- Decorative guard on the front of a toy robot's right shin; it frames a mock piston and carries two knee lamps.
- Datum: the top of the ridge down the shin's front. u runs to the leg's outer side, v up. The front falls back 0.06 mm per mm on both sides of the ridge and ends at v -105, above the moving foot.
- The thigh, fixed to the shin, rises behind, at least 10.8 mm back from the ridge up to v 22. The body's underside limits the height to v 30.
- The piston's bed, 3.5 mm high, spans u -14.3 to 12.8 above v -32 and u -6.8 to 17.3 below v -53. Between them the bed runs on, within u -5.8 to 12.3, and on its face lies a half-round rod of 4.9 mm radius, on the line from (-1.5, -2) to (6, -99).
- Lamps: 6.6 mm heads, 3.4 mm stems, at v 11, u -8 and 3.3.
- Load: a child lifts the toy by it, 12 N.
- 100,000 a year.

One hollow moulding covers shin and knee, 126 mm tall and open at the back, so that it leaves the mould forwards. ABS cements well to the shin, and 1.8 mm walls keep it light. The rim is cut to the shin's two slopes, which gives cement a close seat down both sides and along the foot; that carries the 12 N.

Two windows show the piston, with 0.2 mm round its bed. The 21 mm bar between them ties the frame's sides together, and a notch of 10.6 mm lets the rod pass under it. Above the shin the frame runs on in front of the thigh to v 22, with its back edge 0.3 mm clear of it.

Each lamp has a raised round seat, about 9 mm across at its face, with a 3.5 mm hole for the stem. The front stands 16 mm before the ridge, so the bar passes over the rod.

The part in CadQuery (millimetres):

```python
"""Right shin frame, where it sits on the robot: x to the robot's left, y to its back, z up from the floor.
The brief's datum lies at (-40, -37, 156), with u toward -x and v along z. The left frame is drawn, and mirrored at the end."""

import math
from itertools import combinations
import cadquery as cq

DRAFT = 1.5
RIB_DRAFT = 0.6
PEG_HOLE = 2.9


def tan(degrees):
    return math.tan(math.radians(degrees))


def box(u0, u1, v0, v1):
    return [(u0, v0), (u1, v0), (u1, v1), (u0, v1)]


SHIN_X, SHIN_FRONT = 40, -37
SHIN = [(SHIN_FRONT, 51), (SHIN_FRONT, 156), (-24, 157), (18, 148), (27, 136), (37, 70), (37, 48)]
SHIN_ROWS = [(52, 41, 30.5, 35), (73, 41, 30.5, 35), (96, 39, 30.5, 31.5), (132, 31, 30, 26), (147, 25.5, 27, 17), (155, 22, 24.5, -14)]  # z, outer depth, inner depth, y of the back
SHIN_CROWNS = [[point for row in SHIN_ROWS for z, deep, back in [(row[0], row[side], row[3])] for front in [SHIN_FRONT + 0.06 * (deep - 8)]
                for point in ((front, z, deep - 8), (front + 10, z, deep), (back - 6, z, deep), (back, z, deep - 5))] for side in (1, 2)]
FRAME_Y = -26.5
FRAME_BODIES = [([(20, 150), (57, 150), (56, 158), (50, 178), (23, 178), (20, 158)],
                 [(22, 158, 19.5), (54, 158, 19.5), (25, 176, 13.5), (49, 176, 13.5), (22, 151, 19), (55, 151, 19)]),
                ([(20, 157), (56.5, 157), (61, 116), (24, 116)],
                 [(22.5, 156, 18), (54, 156, 18), (24, 138, 15.5), (56, 138, 15.5), (26, 117, 15.5), (58, 117, 15.5)]),
                ([(24, 130), (60, 130), (64, 98), (25, 98)],
                 [(33, 122, 26.5), (53, 122, 26.5), (33, 104, 26.5), (55, 104, 26.5), (26, 128, 14), (58, 128, 14), (26, 99, 12), (62, 99, 12)]),
                ([(25, 110), (63, 110), (65, 52.3), (26, 52.3)],
                 [(33, 107, 26), (55, 107, 26), (31, 78, 23.5), (59, 78, 23.5), (29, 53, 14), (62, 53, 14), (26, 108, 12), (62, 108, 12)])]
FRAME_WINDOWS = [[(25.5, 154.5), (51.5, 154.5), (53, 138), (51.5, 124.3), (34, 124.3), (28, 131), (26.5, 138)],
                 [(35.5, 103), (52.5, 103), (57, 80), (57.5, 56.5), (33.5, 56.5), (33, 80)]]
FRAME_EARS = [box(21.5, 26, 107, 122), box(60.3, 65.5, 107, 122)]
FRAME_BADGE = [[(45 + k, 113 + 3 * k), (45.8 + k, 115.2 + 3 * k), (40.2 - k, 115.2 + 3 * k), (41 - k, 113 + 3 * k)] for k in range(3)]
FRAME_BOLTS, KNEE_RIMS = [(36.2, 111.5), (50.5, 111.5)], [((23.5, 158.6), (26.3, 175.4)), ((52.5, 158.6), (47.8, 175.4))]
KNEE_LAMPS, KNEE_LAMP_D = [(32, 167), (43.3, 167)], 6.6
PISTON_TOP = (38.5, 154)
PISTON_FOOT = (46, 57)
PISTON_BED = 3.5

# Drawing planes: u runs across, v up, and w out, the way the mould opens
FRAME_PLANE = cq.Plane.named("XZ", origin=(0, FRAME_Y, 0))
SHIN_PLANE = cq.Plane.named("YZ", origin=(SHIN_X, 0, 0))


def strip(a, b, wide):
    (du, dv), half = (b[0] - a[0], b[1] - a[1]), wide / 2 / math.dist(a, b)
    return [(a[0] + dv * half, a[1] - du * half), (b[0] + dv * half, b[1] - du * half), (b[0] - dv * half, b[1] + du * half), (a[0] - dv * half, a[1] + du * half)]


def sides(outline):
    """Each side's outward normal and distance from the origin."""
    edges = list(zip(outline, [*outline[1:], outline[0]]))
    way = math.copysign(1, sum(a[0] * b[1] - b[0] * a[1] for a, b in edges))
    normals = [(way * (b[1] - a[1]) / math.dist(a, b), way * (a[0] - b[0]) / math.dist(a, b)) for a, b in edges]
    return [(*n, n[0] * a[0] + n[1] * a[1]) for n, a in zip(normals, outline)]


def inset(outline, by):
    lines = sides(outline)
    return [(p[0] - by * (a[0] + b[0]) / (k := 1 + a[0] * b[0] + a[1] * b[1]), p[1] - by * (a[1] + b[1]) / k) for p, a, b in zip(outline, [lines[-1], *lines], lines)]


def sewn(plane, polygons):
    faces = [cq.Face.makeFromWires(cq.Wire.makePolygon([plane.toWorldCoords(p) for p in polygon], close=True)) for polygon in polygons]
    return cq.Workplane(obj=cq.Solid.makeSolid(cq.Shell.makeShell(faces)))


def hull_planes(points):
    found = {}
    for a, b, c in combinations(points, 3):
        p, q = [b[k] - a[k] for k in range(3)], [c[k] - a[k] for k in range(3)]
        n = [p[k - 2] * q[k - 1] - p[k - 1] * q[k - 2] for k in range(3)]
        if (size := math.hypot(*n)) > 1e-6:
            for way in (size, -size):
                x, y, z = (k / way for k in n)
                d = x * a[0] + y * a[1] + z * a[2]
                if all(x * s[0] + y * s[1] + z * s[2] < d + 1e-6 for s in points):
                    found.setdefault((round(x, 4), round(y, 4), round(z, 4)), (x, y, z, d))
    return list(found.values())


def facet_planes(outline, crown):
    """The faces of a faceted body, but for its floor: normal and distance from the origin."""
    lean, stand = math.sin(math.radians(DRAFT)), math.cos(math.radians(DRAFT))
    planes = [p for p in hull_planes([(*p, 0) for p in outline] + crown) if p[2] > lean + 0.01]
    return planes + [(x * stand, y * stand, lean, d * stand) for x, y, d in sides(outline)]


def facets(plane, outline, crown, wall=0.0):
    """A faceted body over a convex outline on the parting, through the crown's points (u, v, w), with draft all round.
    With a wall: the room inside it."""
    planes = [(*p[:3], p[3] - wall) for p in facet_planes(outline, crown)] + [(0, 0, -1, 0)]
    polygons = []
    for face in planes:
        flat = cq.Plane(tuple(n * face[3] for n in face[:3]), normal=face[:3])
        polygon = [flat.toWorldCoords(p).toTuple() for p in box(-999, 999, -999, 999)]
        for other in (p for p in planes if p is not face):
            over = [sum(n * k for n, k in zip(other, p)) - other[3] for p in polygon]
            kept = []
            for k, p in enumerate(polygon):
                if over[k - 1] * over[k] < 0:
                    kept.append(tuple(s + (t - s) * over[k - 1] / (over[k - 1] - over[k]) for s, t in zip(polygon[k - 1], p)))
                if over[k] <= 0:
                    kept.append(p)
            polygon = [p for k, p in enumerate(kept) if math.dist(p, kept[k - 1]) > 1e-6]
        if len(polygon) > 2:
            polygons.append(polygon)
    return sewn(plane, polygons)


def level(outline, w):
    return [(*p, w) for p in outline]


def height(face, u, v):
    """How high a face lies over (u, v)."""
    x, y, z, d = face
    return (d - x * u - y * v) / z


def top_face(u, v):
    """The frame's outer face that lies over (u, v)."""
    tops = [min(facet_planes(*body), key=lambda face: height(face, u, v)) for body in FRAME_BODIES]
    return max(tops, key=lambda face: height(face, u, v))


def middle(outline):
    return tuple(sum(p[k] for p in outline) / len(outline) for k in (0, 1))


def pad(outline, w0, w1, narrowing, face=(0, 0, 1, 0)):
    """An outline extruded from w0 to w1 over a face of the frame; it narrows on the way."""
    low = [(*p, w0 + height(face, *p)) for p in outline]
    high = [(*p, w1 + height(face, *p)) for p in inset(outline, narrowing)]
    return sewn(FRAME_PLANE, [low, high, *([low[k - 1], low[k], high[k], high[k - 1]] for k in range(len(low)))])


def frame_form(wall=0.0):
    form = facets(FRAME_PLANE, *FRAME_BODIES[0], wall)
    for outline, crown in FRAME_BODIES[1:]:
        form = form.union(facets(FRAME_PLANE, outline, crown, wall))
    return form


def rivet(u, v, d, high, root=1.0):
    """A dummy bolt head."""
    profile = (
        cq.Sketch()
        .polygon([(0, -root), (d / 2 + 0.1, -root), (d / 2, high), (0, high), (0, -root)])
        .vertices(cq.selectors.NearestToPointSelector((d / 2, high, 0)))
        .fillet(min(0.8 * high, 0.4 * d))
    )
    seat = FRAME_PLANE.toWorldCoords((u, v, height(top_face(u, v), u, v)))
    return cq.Workplane(cq.Plane(seat, (1, 0, 0), (0, 0, -1))).placeSketch(profile).revolve(360, (0, 0, 0), (0, 1, 0))


# The skin, with its ears, bolts, badge, knee rims and lamp bosses
frame = frame_form()
for ear in FRAME_EARS:
    frame = frame.union(facets(FRAME_PLANE, ear, level(inset(ear, 1.4), 14.5) + level(ear, 12.5)))
for u, v in FRAME_BOLTS:
    frame = frame.union(rivet(u, v, 3.8, 1.4))
for outline in FRAME_BADGE:
    frame = frame.cut(pad(inset(outline, 0.15), -0.5, 5, 5.5 * tan(-5), top_face(*middle(outline))))
for a, b in KNEE_RIMS:
    rim = strip(a, b, 2)
    frame = frame.union(pad(inset(rim, -0.3), -0.6, 0.6, 0.6, top_face(*middle(rim))))
for u, v in KNEE_LAMPS:
    long, radius = height(top_face(u, v), u, v) + 1.6 - 12, (KNEE_LAMP_D + 3.4) / 2
    frame = frame.union(cq.Workplane(obj=cq.Solid.makeCone(radius, radius - long * tan(4), long, FRAME_PLANE.toWorldCoords((u, v, 12)), FRAME_PLANE.zDir)))

# The room inside, the windows and the lamp holes
frame = frame.cut(frame_form(1.8))
for window in FRAME_WINDOWS:
    frame = frame.cut(pad(window, 8, 30, 22 * tan(RIB_DRAFT)))
frame = frame.cut(cq.Workplane(FRAME_PLANE).workplane(offset=8).pushPoints(KNEE_LAMPS).circle((PEG_HOLE + 0.6) / 2).extrude(22))

# The shin's solid front, on which frame and piston lie
shin_front = facets(SHIN_PLANE, SHIN, SHIN_CROWNS[0]).union(facets(SHIN_PLANE, SHIN, SHIN_CROWNS[1]).mirror("YZ", (SHIN_X, 0, 0)))
frame = frame.cut(shin_front)

# A half-round notch for the piston
a, b = [tuple(p + (q - p) * k / 4 for p, q in zip(PISTON_TOP, PISTON_FOOT)) for k in (1, 2)]
piston_plane = cq.Plane((a[0], SHIN_FRONT - PISTON_BED, a[1]), (b[0] - a[0], 0, b[1] - a[1]), (0, -1, 0))
frame = frame.cut(cq.Workplane(piston_plane).rect(math.dist(a, b), 10.6 / 2, centered=False).revolve(180, (0, 0, 0), (1, 0, 0)))

result = frame.mirror("YZ")
```
